- Closes a bearing mount from below and keeps the bearing's soft support squeezed.
- Datum: the mount's flat underside, with a 22.3 mm bore in its middle.
- In that bore a shim ring, 18 × 22 mm, must be held with its lower face 2.75 mm above the datum. An O-ring and the bearing lie on it.
- Three M3 screws pass through this part and the mount into the pump's base, at 18.5 mm radius and 60, 180 and 300°.
- Three oil wicks, 2 mm thick, come down at 14 mm radius and 0, 120 and 240°.
- A spinning nut of 12.4 mm passes through the centre.
- Round it is a 45 mm recess. An oil cup's rim lies 3.5 mm below the datum, so nothing may stand out there.
- It carries the O-ring's squeeze, and the rotor's 8 N while the pump is being built. Oil mist, foreline vacuum.

With loads this small, position matters more than strength. The shim's height sets the bearing's height, so a spigot rises exactly 2.75 mm into the mount. It is 22.1 mm across, 0.1 mm a side smaller than the bore, and its 18 mm hole matches the shim and leaves 2.8 mm round the nut.

The plate is 3 mm thick and 44.6 mm across, which leaves 0.5 mm to the oil cup. Cap heads wouldn't fit in that, so the three 3.4 mm screw holes are countersunk to 6.8 mm.

The wicks get 3.4 mm holes, the same drill as the screws. They are guided in the mount, and a loose hole here doesn't pinch them. I turn the retainer from 6061-T6, the spigot's end and the plate's upper face in one chucking because the distance between them is what counts, then drill it.

The model, in CadQuery:

```python
"""Bearing retainer."""

from math import cos, radians, sin
import cadquery as cq

M3_CLEAR = 3.4
M3_SINK = 6.8
BEARING_Z = 26
BEARING_R = 11
DAMPER_H = 1.25
FLOAT = 0.15
SHIM_R, SHIM_T = 9, 0.5
MOUNT_Z = 21.5
MOUNT_SCREW_R = 18.5
RETAINER_T = 3
WICK_R = 14
OIL_R = 22.5
SEAT_Z = BEARING_Z - DAMPER_H - SHIM_T
CHAMFER = 0.3


def polar(r, angle):
    return (r * cos(radians(angle)), r * sin(radians(angle)))


MOUNT_SCREWS = [polar(MOUNT_SCREW_R, a) for a in (60, 180, 300)]
WICKS = [polar(WICK_R, a) for a in (0, 120, 240)]
SEAT_R = BEARING_R + FLOAT
RETAINER = [
    (SHIM_R, -RETAINER_T + CHAMFER),
    (SHIM_R + CHAMFER, -RETAINER_T),
    (OIL_R - 0.2, -RETAINER_T),
    (OIL_R - 0.2, -CHAMFER),
    (OIL_R - 0.2 - CHAMFER, 0),
    (SEAT_R - 0.1, 0),
    (SEAT_R - 0.1, SEAT_Z - MOUNT_Z - CHAMFER),
    (SEAT_R - 0.1 - CHAMFER, SEAT_Z - MOUNT_Z),
    (SHIM_R, SEAT_Z - MOUNT_Z),
]

# Screws are countersunk from the underside
result = (
    cq.Workplane("XZ")
    .polyline(RETAINER)
    .close()
    .revolve(360, (0, 0), (0, 1))
    .faces("<Z")
    .workplane(origin=(0, 0, 0))
    .pushPoints(MOUNT_SCREWS)
    .cskHole(M3_CLEAR, M3_SINK, 90)
    .pushPoints(WICKS)
    .hole(M3_CLEAR)
)
```
